A steel carrier with strong magnets is raised and lowered on two fixed pins. Design the bush that guides it on each pin. Heights are from the carrier's underside at rest.

- Carrier: 5 mm thick, with a reamed 9 mm hole.
- Pin: 5.98 mm thick; the two pins stand 62 mm apart.
- Below: the bush lands on a polyurethane ring, 6 × 10 mm, level with the carrier's underside.
- Above: a fixed washer at 23.5 mm. The carrier rises 6 mm.

A crank starts the lift with 290 N, acting 5.5 mm to one side of the middle between the pins. Nobody will oil it, and grinding dust gets about. The carriage has two, so 800 a year.

The crank pulls off centre, so the carrier tries to tilt and jam. A long bush cures that. The washer leaves 23.5 − 6 = 17.5 mm, and I use 17. The tilting moment, 290 × 5.5 = 1.6 N m, then gives 94 N of side force, or 47 N on each bush.

Phosphor bronze slides on a steel pin without regular oiling and is simply turned and reamed from bar.

The bore is 6.2 mm. Its 0.22 mm of play keeps two pins 62 mm apart from binding and leaves room for some dust. The outside is 9.04 mm, a press fit in the carrier, which leaves a wall of 1.4 mm. The bush is plain, without a flange: its lower end sits flush with the carrier and lands squarely on the polyurethane ring.

CAD program (build123d, mm):

```python
"""Guide bush."""

from build123d import *

RIGHT = (1, 0, 0)
FRONT = (0, -1, 0)
GUIDE_D, GUIDE_BORE, GUIDE_L = 9, 6.2, 17  # bushes three times as long as the crank stands off centre
SIDE = Plane(origin=(0, 0, 0), x_dir=RIGHT, z_dir=FRONT)


def outline(corners):
    """A sketch through (x, y) or (x, y, corner radius)."""
    with BuildSketch(mode=Mode.PRIVATE) as sketch:
        with BuildLine():
            Polyline([c[:2] for c in corners], close=True)
        make_face()
        for x, y, radius in (c for c in corners if len(c) == 3):
            fillet(sketch.vertices().sort_by_distance((x, y, 0))[0], radius)
    return sketch.sketch


def spin(corners, place=Location(), mode=Mode.ADD):
    """Revolves corners (radius, z) about the z axis of a place."""
    revolve(place * (SIDE * outline(corners)), place.z_axis, mode=mode)


def stepped(start, steps, edge, inward=1):
    """One side of a turned section: steps of (diameter, end), each outside corner chamfered."""
    corners, z = [], start
    for k, (d, end) in enumerate(steps):
        r = d / 2
        for at, other, way in ((z, k - 1, 1), (end, k + 1, -1)):
            drop = inward * (r - steps[other][0] / 2) if 0 <= other < len(steps) else r
            c = edge if r and drop > edge + 0.15 else 0
            corners += [(r - inward * c, at), (r, at + way * c)][::way] if c else [(r, at)]
        z = end
    return corners


def turned(start, steps, bore=0, edge=0.4, place=Location()):
    """A turned body: outside steps, and a plain bore or steps of the bore."""
    inside = bore if isinstance(bore, list) else [(bore, steps[-1][1])]
    corners = stepped(start, steps, edge) + stepped(start, inside, min(edge, 0.3), -1)[::-1]
    spin(corners, place)


with BuildPart() as part:
    turned(0, [(GUIDE_D + 0.04, GUIDE_L)], GUIDE_BORE, 0.3)

result = part.part
```
